A robot's cable box needs its open top and the upper part of its back closed, with access for service. Measured from the robot's vertical axis (x outward, y sideways) and the base's mounting face (z up), the box is 190 mm wide, its back face lies at x = 545 and its walls end at z = 294. The back has an opening 136 mm wide up to z = 262; a separate cover closes it up to z = 178. Four M4 threads lie in the back at y = ±78, z = 199 and 274.

Above, a turning deck of 430 mm radius passes with its rim's underside at z = 303. The hall has oil mist and drips, but the electronics inside have their own sealed housing. Only hands load the part. 300 are needed a year.

The lid has to shed drips, not seal, so one bent sheet does both faces without a weld or gasket. It is 2 mm DC01, laser cut, bent once and powder coated; 300 a year wouldn't repay a press tool.

The back leg runs from z = 181 to 298, which leaves a 3 mm seam over the lower cover. The top leg's inner edge is an arc of 420 mm radius about the robot's axis, which runs from x = 420 in the middle to x = 409 at the corners. The deck's rim overlaps it by 10 mm over the whole width. Its upper face at z = 298 stays 5 mm under the rim. A straight edge at x = 424 would lie 6 mm under the rim in the middle, but beyond y = ±72 they would no longer overlap, and at the corners a gap of 4.6 mm would let drips into the box. An arc of 424 mm radius isn't enough either: the rim is bevelled underneath, and drips that creep round it fall from its lowest edge, at just that radius. At 420 mm they land on the lid, 4 mm from its edge. The stop lug under the deck still passes 8 mm inside the arc.

The inside bend radius is 2 mm. The bend starts at z = 294, level with the box's edge, so the back leg lies flat on the box. That leaves a 2 mm slot over the side walls, which is acceptable here.

The width is 190 mm, flush with the box. Four 5 mm holes for M4 leave room for the coating and for scatter in the threads' places.

CAD program (OpenSCAD, mm):

```openscad
// Box lid.

$fn = 96;
eps = 0.01;

CLEARANCE = 4.5;  // M4
DRUM_R = 420;
BOX_X = [412, 545];
BOX_HALF = 95;
BOX_Z = [20, 294];
BOX_SHEET = 2;
LID_SEAM = [178, 181];
LID_BOLTS = [for (z = [199, 274], y = [-78, 78]) [y, z]];

LID_TOP = BOX_Z[1] + 2 * BOX_SHEET;
LID_X = BOX_X[0] - 5;  // the top leg's reach before its edge is cut round

function arc(centre, r, from, to, steps = 24) =
    [for (i = [0:steps])
        let (a = from + (to - from) * i / steps)
        centre + r * [cos(a), sin(a)]];

// A right-angled bend of inner radius t: its outer corner lies at the origin, its legs reach -u and -v.
module angle_section(u, v, t) {
    centre = [-2 * t, -2 * t];
    polygon(concat(
        [[-u, 0]],
        arc(centre, 2 * t, 90, 0),
        [[0, -v], [-t, -v]],
        arc(centre, t, 0, 90),
        [[-u, -t]]
    ));
}

difference() {
    translate([BOX_X[1] + BOX_SHEET, 0, LID_TOP])
        rotate([90, 0, 0])
            linear_extrude(2 * BOX_HALF, center = true)
                angle_section(BOX_X[1] + BOX_SHEET - LID_X, LID_TOP - LID_SEAM[1], BOX_SHEET);

    // the inner edge follows the deck's round rim
    translate([0, 0, LID_TOP - BOX_SHEET - eps])
        cylinder(r = DRUM_R, h = BOX_SHEET + 2 * eps, $fn = 720);

    for (at = LID_BOLTS)
        translate([BOX_X[1] - eps, at[0], at[1]])
            rotate([0, 90, 0])
                cylinder(d = CLEARANCE + 0.5, h = BOX_SHEET + 2 * eps);
}
```
